A 16 kg battery lies on a robot's steel floor plate, 5 mm thick, and must not slide fore or aft. One stop goes at each end.

Measure from the battery's middle and the plate's top. The battery is 250 mm long and 260 wide. It stands on 1 mm slide strips, and its lower edges are rounded to 5 mm. Leave about half a millimetre at each end. Behind it, a power tray begins 149 mm from the middle.

The worst load is a collision at 1 m/s that stops the robot within 10 mm: 50 m/s² on 16 kg, or 800 N. To change the battery, a technician takes off the lidar, which hangs in the pack's way, then the front stop from above, and draws the pack out. The arms of the pack's handle reach over the front stop, 60 mm to each side of the middle and 71 mm above the plate. It is dry inside. Make 400 a year.

The battery's rounded edge meets nothing below 6 mm, so the stop needs height above that. An angle with a 25 mm upright leg gives 19 mm of contact. It is laser-cut from 3 mm galvanised sheet and folded once; inside the robot it needs no paint.

The foot points away from the battery and is 23 mm long, which ends half a millimetre short of the tray. Two screws, 120 mm apart, go in from above through 5.5 mm holes into the floor plate. The handle's arms lie straight over the front pair, so these are turned with an angled 3 mm key, which has 65 mm of room above their heads.

If the battery strikes the very top, the leg bends with 800 × 25 = 20,000 N mm. Over a length of 160 mm that is 20,000/(160 × 3²/6) = 83 MPa. The foot levers about its far edge, 8 mm beyond the screws, so each screw takes 1,250 N, which suits M5.

The part in CadQuery (millimetres):

```python
"""Battery stop.

The origin is on the plate's top, in the middle of the leg's face toward the battery, 125.5 mm from the battery's middle;
y points away from the battery and z up.
"""

import cadquery as cq

CLEAR = {3: 3.4, 4: 4.5, 5: 5.5, 6: 6.6, 8: 9}  # clearance holes
SIDES = (1, -1)  # toward +x, toward -x
STOP_L, STOP_H, STOP_FOOT, STOP_T, STOP_SCREWS = 160, 25, 23, 3, [(s * 60, 15) for s in SIDES]
BEND = 2 * STOP_T  # outside radius of the bend; the inside radius is the sheet's thickness

stop = (
    cq.Workplane("YZ", origin=(-STOP_L / 2, 0, 0))
    .moveTo(0, STOP_H)
    .lineTo(0, BEND)
    .tangentArcPoint((BEND, 0), relative=False)
    .lineTo(STOP_FOOT, 0)
    .lineTo(STOP_FOOT, STOP_T)
    .lineTo(BEND, STOP_T)
    .tangentArcPoint((STOP_T, BEND), relative=False)
    .lineTo(STOP_T, STOP_H)
    .close()
    .extrude(STOP_L)
)

screws = cq.Workplane("XY", origin=(0, 0, -1)).pushPoints(STOP_SCREWS).circle(CLEAR[5] / 2).extrude(26)

result = stop.cut(screws)
```
